A wearer of a leg brace must be able to hold its knee lock open by hand, without power. Design the lever that does this.

It turns by 40° about the knee axis on a fixed shoulder, 13 mm across and 1.75 mm high, under a 17 mm flange. Angles run anticlockwise from rearward, with the lever in its locked place. The lever turns anticlockwise to free the knee.

It must push a 2 mm pin outward from radius 18.7 at 84° to just short of radius 20.3 at 83°, and keep it there. While the knee bears no load, the pin resists with less than 1 N; under load the lock's teeth hold it fast. A 4 mm ball at 142°, centre radius 11, is sprung inward with 4 to 12 N and can give way by 2 mm; it should throw the lever to one end or the other.

The cover, radius 21, has a gate for a handle that starts at -20°. A plastic knob with a slot 5.4 mm wide and 1.9 mm high is glued on outside it. Splashes. 150 a year.

All the work happens in one plane and, while the knee bears no load, the forces are a few newtons, so a flat piece is enough: 1.5 mm stainless 304, laser-cut and tumbled smooth where pin and ball rub. Under the 1.75 mm shoulder it keeps 0.25 mm of end play, and its 13.2 mm bore runs freely.

The cam starts 0.5 mm clear of the pin. It climbs over the first 14° of turn to radius 19.1, which stops the pin 0.2 mm short of its full travel. From there the edge is an arc about the axis, so the pin stays up without pushing the lever back.

A pointed lobe at 122° meets the ball halfway through the turn and pushes it out by 1.8 mm. Either side of the point, the ball drives the lever on to its end. The pin is up before the point passes the ball, so the lever can't come to rest with the lock half open.

The arm is 5 mm wide and reaches 25.5 mm, through the gate and into the knob.

As drawn, the lever is too weak for a firm push while the knee bears load. It then stalls on the pin, and the ring between arm and cam, only 1.9 mm wide, takes the hand's push. A thumb's 30 N at radius 24 act 17 mm from there: 510 N mm, or up to 565 MPa, where 304 yields at about 210. The corner between arm and cam must be filled out to radius 13, in space that the two sweep anyway; 6.4 mm wide, it sees less than 50 MPa.

The model, in CadQuery:

```python
"""Release."""

from math import asin, atan2, cos, degrees, radians, sin
import cadquery as cq

LOCK_ANGLE = 55
PAWL_U = 14.5
PAWL_V = 20
LIFT_PIN_D = 2
LIFT_PIN_UV = (16.4, 9)
COIL_X = 6
PLUNGER_PIN_Y = 25.5
PLUNGER_STROKE = 2.2
RELEASE_T = 1.5
RELEASE_PIVOT_D = 13
RELEASE_RING_R = 8.5
RELEASE_PLAY = 0.2
RELEASE_TURN = 40
RELEASE_REACH = 25.5
RELEASE_W = 5
CAM_LIFT, CAM_OVERRUN, CAM_GAP, CAM_SHORT = 14, 4, 0.5, 0.2  # the pin is up after 14 degrees, before the lobe's point passes the ball; the cam stops short of the pin's full travel
DETENT_ANGLE = 142
BALL_D = 4
BALL_AT = 11
DETENT_LIFT = 1.8


def polar(r, angle):
    return (r * cos(radians(angle)), r * sin(radians(angle)))


def turned(point, angle, about=(0, 0)):
    arm = cq.Vector(point) - cq.Vector(about)
    return cq.Vector(about) + cq.Vector(polar(arm.Length, degrees(atan2(arm.y, arm.x)) + angle))


def on_lock(u, v):
    return turned((u, v), LOCK_ANGLE)


PAWL_AT = on_lock(PAWL_U, PAWL_V)
LINK_AT = cq.Vector(COIL_X, PLUNGER_PIN_Y)
LINK_ARM = LINK_AT - PAWL_AT
PAWL_LIFT = degrees(atan2(LINK_ARM.y + PLUNGER_STROKE, LINK_ARM.x) - atan2(LINK_ARM.y, LINK_ARM.x))
LIFT_PIN_AT = on_lock(*LIFT_PIN_UV)
LIFT_PIN_UP = turned(LIFT_PIN_AT, PAWL_LIFT, PAWL_AT)


def make_release():
    """Turns on the shoulder, under its flange. Its cam pushes the pin outward; a sprung ball on its pointed lobe throws it to one end or the other."""
    pin, lifted = (degrees(atan2(at.y, at.x)) for at in (LIFT_PIN_AT, LIFT_PIN_UP))
    low, high = LIFT_PIN_AT.Length - LIFT_PIN_D / 2 - CAM_GAP, LIFT_PIN_UP.Length - LIFT_PIN_D / 2 - CAM_SHORT
    crest, end = lifted - CAM_LIFT, lifted - RELEASE_TURN - CAM_OVERRUN
    point, ball = cq.Vector(BALL_AT - BALL_D / 2 + DETENT_LIFT, 0), cq.Vector(polar(BALL_AT, RELEASE_TURN / 2))
    flank = point + turned(ball - point, degrees(asin(BALL_D / 2 / (ball - point).Length))) * 1.6

    cam = (
        cq.Workplane("XY")
        .moveTo(*polar(high, end))
        .threePointArc(polar(high, (end + crest) / 2), polar(high, crest))
        .lineTo(*polar(low, pin))
        .lineTo(*polar(RELEASE_RING_R - 1, crest))
        .lineTo(*polar(RELEASE_RING_R - 1, end - CAM_LIFT))
        .close()
        .extrude(RELEASE_T)
    )
    lobe = (
        cq.Workplane("XY")
        .polyline([turned(p, DETENT_ANGLE - RELEASE_TURN / 2) for p in (point, flank, (flank.x, -flank.y))])
        .close()
        .extrude(RELEASE_T)
    )
    arm = (
        cq.Workplane("XY")
        .box(RELEASE_REACH, RELEASE_W, RELEASE_T, centered=(False, True, False))
        .edges("|Z")
        .fillet(1)
    )
    bore = cq.Workplane("XY").circle((RELEASE_PIVOT_D + RELEASE_PLAY) / 2).extrude(RELEASE_T)

    return (
        cq.Workplane("XY")
        .circle(RELEASE_RING_R)
        .extrude(RELEASE_T)
        .union(arm)
        .rotate((0, 0, 0), (0, 0, 1), -RELEASE_TURN / 2)
        .union(cam)
        .union(lobe)
        .cut(bore)
    )


result = make_release()
```
